The last axis of a welding robot turns its torch through a pair of spur gears in a small flat case. The lid closes the case and carries the torch's bearing.

Datum: the torch axis (0, 0) and the case's rim.
- Case: rounded ends of 55 radius about (0, 0) and (0, 84), wall 9 thick.
- The driving gear turns about (0, 84), so the bearing's distance from it sets the mesh.
- Two 4 mm pins in the case at (±50.5, 84) stand 6 above the rim.
- The case's driving end sits on the robot's wrist, which has four M4 threads at (±50.5, 59) and (±38.7, 116.5); the case has clearance holes over them. The case wall has three M3 threads on a 102.5 circle about (0, 0), at 202.5°, 270° and 337.5°.
- Bearing: crossed roller, 95 outside, 15 high. Its outer ring is held by eight M4 screws on an 83 circle, the first at 11.25°, that reach 9.4 below it. Its inner ring measures 63 at the face; a 56 hub turns inside and passes down to the gear.
- Load: 6 kg with its centre about 180 in front of the bearing.
- The case holds grease. Twelve a year.

The bearing's place relative to the pins sets the gear mesh, so these features decide the process. The lid is milled from 6061 plate in two set-ups, and the 95 mm bearing seat and the two reamed 4 mm pin holes are finished in the same one.

It has the case's outline and is 12 thick. The seat is only 2 deep, enough to centre the bearing, and leaves 10 of thread for its eight M4 screws. The load's moment is 6 × 9.81 × 0.18 = 11 N m, which is little for that circle.

The opening is 72. The 63 inner ring and the 56 hub turn freely in it, and the outer ring still rests on a shoulder 11.5 wide.

Four M4 screws round the driving end pass through lid and case, and three M3 screws hold the bearing's end to the case wall. All heads are sunk 6.5. A drilled dimple at (0, 52) marks the axis's zero.

The part in FreeCAD (millimetres):

```python
"""Gear case lid."""

import math
import FreeCAD as App
import Part
from FreeCAD import Vector

WRIST_SIDE = 52
CASE_R = 55
LID_T = 12
J6_MODULE = 1.5
J6_TEETH = 56
J6_OFFSET = J6_MODULE * J6_TEETH
CLEARANCE = {3: 3.4, 4: 4.5, 5: 5.5, 6: 6.6, 8: 9, 10: 11, 12: 13.5, 16: 17.5, 20: 22}
HEAD_D = {3: 5.5, 4: 7, 5: 8.5, 6: 10, 8: 13, 10: 16, 12: 18, 16: 24, 20: 30}
LEAD_IN = 0.5
DOWN = Vector(0, 0, -1)


def ring(d, count, start=0, centre=(0, 0)):
    turns = [math.radians(start + 360 * k / count) for k in range(count)]
    return [(centre[0] + d / 2 * math.cos(t), centre[1] + d / 2 * math.sin(t)) for t in turns]


def bores(d, spots, level, depth):
    """Holes that start in the plane at level and go down."""
    return [Part.makeCylinder(d / 2, depth, Vector(x, y, level), DOWN) for x, y in spots]


def clear(m, spots, level, depth, sink):
    r = CLEARANCE[m] / 2
    head = (HEAD_D[m] + (0.5 if m < 5 else 2)) / 2
    profile = [(0, 0), (head, 0), (head, sink), (r, sink), (r, depth), (0, depth)]
    return [turned(profile, spot, level) for spot in spots]


def zero_mark(spot, level):
    """One of the two dimples that stand in line when a wrist axis is at zero."""
    r, depth = 1.5, 1.5
    return turned([(0, 0), (r, 0), (r, depth), (0, depth + 0.6 * r)], spot, level)


def turned(profile, spot, level):
    """A profile of (radius, depth below level) revolved about the vertical through spot."""
    x, y = spot
    points = [Vector(x + r, y, level - depth) for r, depth in profile]
    face = Part.Face(Part.makePolygon(points + points[:1]))
    return face.revolve(Vector(x, y, 0), Vector(0, 0, 1), 360)


CASE_BOLT_R = CASE_R - 4.5
CASE_BOLTS = [(s * CASE_BOLT_R, WRIST_SIDE + 7) for s in (-1, 1)] + [ring(2 * CASE_BOLT_R, 1, a, (0, J6_OFFSET))[0] for a in (40, 140)]
CASE_DOWELS = [(s * CASE_BOLT_R, J6_OFFSET) for s in (-1, 1)]
CASE_LID_SCREWS = [ring(2 * CASE_R - 7.5, 1, a)[0] for a in (202.5, 270, 337.5)]


def case_outline():
    a, b = Vector(CASE_R, 0, 0), Vector(CASE_R, J6_OFFSET, 0)
    c, d = Vector(-CASE_R, J6_OFFSET, 0), Vector(-CASE_R, 0, 0)
    edges = [
        Part.LineSegment(a, b).toShape(),
        Part.Arc(b, Vector(0, J6_OFFSET + CASE_R, 0), c).toShape(),
        Part.LineSegment(c, d).toShape(),
        Part.Arc(d, Vector(0, -CASE_R, 0), a).toShape(),
    ]
    return Part.Face(Part.Wire(edges))


SEAT_R = 95 / 2
J6_BEARING_SEAT = turned([(0, 0), (SEAT_R + LEAD_IN, 0), (SEAT_R, LEAD_IN), (SEAT_R, 2), (0, 2)], (0, 0), LID_T)
LID_BOLT_HOLES, LID_SCREW_HOLES = (clear(m, spots, LID_T, LID_T, sink=6.5) for m, spots in ((4, CASE_BOLTS), (3, CASE_LID_SCREWS)))
LID_CUTS = (bores(72, [(0, 0)], LID_T, LID_T) + LID_BOLT_HOLES + LID_SCREW_HOLES + bores(4, CASE_DOWELS, LID_T, LID_T)
            + bores(4, ring(83, 8, 11.25), LID_T - 2, LID_T - 2) + [zero_mark((0, CASE_R - 3), LID_T)])

lid = case_outline().extrude(Vector(0, 0, LID_T))
for cutter in [J6_BEARING_SEAT] + LID_CUTS:
    lid = lid.cut(cutter)

result = lid.removeSplitter()
Part.show(result)
```
